This part is the pressure tube between the two end caps of a small pneumatic cylinder. Datum: lower end face and bore axis.

- End faces 24 mm apart. A piston with a 25 mm seal, 25.6 mm across when free, slides inside.
- Each cap enters with a 24.96 mm spigot, 2.5 mm long. Its O-ring lies at the joint face and stands 26.0 mm across.
- Four M7 x 0.75 screws per end, on a 26 mm square, reach 9.25 mm in. M4 bolts must pass along the same axes.
- The caps are 39.2 mm square, with a port band 19.6 mm wide reaching 21.1 mm from the axis. They must not stand proud.
- Type 8 switches slide in from the caps' slots on the three other faces: floor 14.6 mm from the axis, lips 18.6 mm, 6.5 mm wide inside, 5.3 mm at the mouth. A magnet in the piston must work them.
- 10 bar, 15 bar proof, five million double strokes.
- 6,000 a year.

Three slots and a port band run the full length, so an extrusion in 6063-T6 gives them without milling, and aluminium lets the magnet's field through. The section is 40 mm square with a band 20 mm wide and 1.5 mm high, so it stands 0.4 mm outside the caps, and 0.2 mm at the band's sides.

Corners of R7 are concentric with the screws and leave 3.5 mm beside each thread. Behind the bore's mouths, 2.4 mm remain between thread and bore. The thinnest pressure wall is 1.4 mm, where a slot passes the bore's mouth: 1.5 MPa × 13.2 / 1.4 = 14 MPa at proof pressure.

The bore is honed and smooth anodised to 25 H9 for seal life. Each mouth opens at 30° over 1.2 mm to 26.4 mm, wider than either seal, so neither is cut on entry. Threads run 11 mm deep from both ends, and a 6.25 mm core hole joins them for the M4 bolts.

CAD program (build123d, mm):

```python
"""Barrel. The bore is honed to Ra 0.2 and smooth anodised: 25 H9, Ra 0.4 at most."""

import math
from build123d import *

def tan(degrees):
    return math.tan(math.radians(degrees))


UP = (Align.CENTER, Align.CENTER, Align.MIN)
BORE = 25.0
STROKE = 10.0
LEAD_IN = 0.3
SEAL_LEAD_ANGLE = 30  # of the mouths that seals enter
SECTION = 40.0
SCREW_SQUARE = 26.0  # 4 x M7 x 0.75 in each end on a 26 mm square
BAND_WIDTH, BAND_RISE = 20.0, 1.5
DIE_RADIUS, LIP_RADIUS = 0.4, 0.25
SLOT_MOUTH, SLOT_WIDTH = 5.3, 6.5  # T-slot for type 8 proximity switches
SLOT_LIP_X, SLOT_FLOOR_X = 18.6, 14.6
SCREW_PLACES = [(sx * SCREW_SQUARE / 2, sy * SCREW_SQUARE / 2) for sx, sy in ((1, 1), (-1, 1), (-1, -1), (1, -1))]
BARREL_LENGTH = 14.0 + STROKE
BORE_LEAD = 1.2  # its mouth, 26.4, is wider than the piston seal and the cap O-rings as fitted
BARREL_THREAD_DEPTH = 11.0
COLLAR_THREAD, COLLAR_PITCH = 7.0, 0.75
COLLAR_CORE = COLLAR_THREAD - COLLAR_PITCH


def half_section(points):
    """Half section of a round piece from (diameter, z) corners."""
    with BuildSketch(Plane.XZ) as half:
        with BuildLine():
            Polyline([(d / 2, z) for d, z in points], close=True)
        make_face()
    return half.sketch


def lead_mouth(bore, lead):
    """Diameter at which a lead-in for a seal begins."""
    return bore + 2 * lead * tan(SEAL_LEAD_ANGLE)


def extrusion_outline(step=0.0):
    """Rounded square with the port band toward -y."""
    size = SECTION - 2 * step
    with BuildSketch() as outline:
        RectangleRounded(size, size, (size - SCREW_SQUARE) / 2)
        with Locations((0, -size / 2)):
            Rectangle(BAND_WIDTH - step, 2 * BAND_RISE)
        fillet(outline.vertices().filter_by_position(Axis.X, -BAND_WIDTH / 2, BAND_WIDTH / 2), DIE_RADIUS)
    return outline.sketch


def extrusion_section(step=0.0):
    """A switch slot in each face but that of the ports."""
    with BuildSketch() as section:
        add(extrusion_outline(step))
        with PolarLocations(0, 3, angular_range=270):
            with Locations(((SLOT_FLOOR_X + SLOT_LIP_X) / 2, 0)):
                Rectangle(SLOT_LIP_X - SLOT_FLOOR_X, SLOT_WIDTH, mode=Mode.SUBTRACT)
            with Locations((SLOT_LIP_X, 0)):
                Rectangle(2 * (SLOT_LIP_X - SLOT_FLOOR_X) - 2, SLOT_MOUTH, mode=Mode.SUBTRACT)
        corners = [v for v in section.vertices() if min(abs(v.X), abs(v.Y)) < SLOT_WIDTH]
        lips = [v for v in corners if math.isclose(max(abs(v.X), abs(v.Y)), SLOT_LIP_X)]
        fillet([v for v in corners if v not in lips], DIE_RADIUS)
        fillet([v for v in section.vertices() if any(v.distance_to(lip) < 0.01 for lip in lips)], LIP_RADIUS)
    return section.sketch


wide = lead_mouth(BORE, BORE_LEAD)
with BuildPart() as barrel:
    extrude(extrusion_section(), BARREL_LENGTH)
    bore = [(0, 0), (wide, 0), (BORE, BORE_LEAD), (BORE, BARREL_LENGTH - BORE_LEAD), (wide, BARREL_LENGTH), (0, BARREL_LENGTH)]
    revolve(half_section(bore), Axis.Z, mode=Mode.SUBTRACT)
    with Locations(*SCREW_PLACES):
        Cylinder(COLLAR_CORE / 2, BARREL_LENGTH, align=UP, mode=Mode.SUBTRACT)
    for end in (Plane.XY.offset(BARREL_LENGTH), Plane.YX):
        with Locations(end), Locations(*SCREW_PLACES):
            CounterSinkHole(COLLAR_THREAD / 2, COLLAR_THREAD / 2 + LEAD_IN, BARREL_THREAD_DEPTH, 90)

result = barrel.part
```
